A bench 3D printer has two horizontal side beams, 40 mm wide and 80 mm high, with centres 660 mm apart. This part joins their rear ends and keeps them parallel. A flat 12.7 mm bracket lies between it and each side beam, with two 8.1 mm holes 20 mm above and below the beam's centre line, in front of M8 threads in the beam's end. Tools reach the joint only from behind. The 0.9 kg print head loads the part with a few newtons along its length as it starts and stops. It also carries a controller of under 1 kg on its rear face, held at two points 45 and 300 mm right of the middle, seen from the front, and 20 mm below the centre line, and must give a 3 mm cable a way along its underside. The controller's box reaches from 10 to 330 mm right of the middle, and from 52 mm below the centre line to 28 mm above it. It works in a dusty room, and 40 are needed a year.

The load is small; what counts is a stiff joint at each end and places to hang things. A slotted 40 × 80 mm profile in 6063-T6 gives both, so the part is only sawn and drilled in a jig. At 700 mm it covers the full width of both side beams. Standing 80 mm high, it has two slots on its front face, 40 mm apart, exactly in line with the bracket's holes.

The heads of the M8 screws sit in those slots behind 4.5 mm lips, so nothing shows. Four 7 mm holes run right through the beam, 20 mm from its ends, and let a hex key reach the heads from behind. The controller's box covers half of each of the two right-hand holes, so the screws there are tightened before it goes on. Two screws 40 mm apart at each end resist twisting of the joint. The lower rear slot takes nuts for the controller at any position, and the bottom slot holds the cable.

The part in CadQuery (millimetres):

```python
"""Rear beam. It runs along z from its left end, seen from the front, with x up and y to the front."""

import cadquery as cq

CELL = 40
CELL_R = 4
CORE_D = 6.8
KEY_HOLE = 7
LIP = 4.5
SLOT_8 = [(4.1, 0), (4.1, LIP), (10, LIP), (10, 8.4), (6.15, 12.25)]
CORNER_VOID, CORNER_VOID_AT = 5.6, 15
CELL_VOID = [(7.7, 17.6), (7.7, 10.7), (12.6, 5.8)]
DECK_L = 700
CORES = (-CELL / 2, CELL / 2)

# A row of cells along x, each with its core hole and a slot in every free side
w, h = CELL, CELL / 2
groove = [(-a, depth) for a, depth in SLOT_8] + SLOT_8[::-1]
half = [(-w, -h), *[(m + a, depth - h) for m in CORES for a, depth in groove], (w, -h), *[(w - depth, a) for a, depth in groove]]
rim = (
    cq.Workplane("XY")
    .polyline(half + [(-x, -y) for x, y in half])
    .close()
    .extrude(DECK_L)
    .edges("|Z exc ((<X or >X) and (<Y or >Y))")
    .fillet(0.5)
    .edges("|Z and (<X or >X) and (<Y or >Y)")
    .fillet(CELL_R)
)

side = CELL_VOID + [(x, -y) for x, y in CELL_VOID[::-1]]
void = (
    cq.Workplane("XY")
    .polyline(side + [(-x, y) for x, y in side[::-1]])
    .close()
    .extrude(DECK_L)
    .edges("|Z")
    .fillet(1)
)

corner_voids = (
    cq.Workplane("XY")
    .rarray(2 * (CORES[-1] + CORNER_VOID_AT), 2 * CORNER_VOID_AT, 2, 2)
    .rect(CORNER_VOID, CORNER_VOID)
    .extrude(DECK_L)
    .edges("|Z")
    .fillet(1.8)
)

cores = cq.Workplane("XY").pushPoints([(x, 0) for x in CORES]).circle(CORE_D / 2).extrude(DECK_L)

# key holes
key_holes = (
    cq.Workplane("XZ")
    .pushPoints([(x, z) for x in CORES for z in (CELL / 2, DECK_L - CELL / 2)])
    .circle(KEY_HOLE / 2)
    .extrude(CELL, both=True)
)

result = rim.cut(void).cut(corner_voids).cut(cores).cut(key_holes)
```
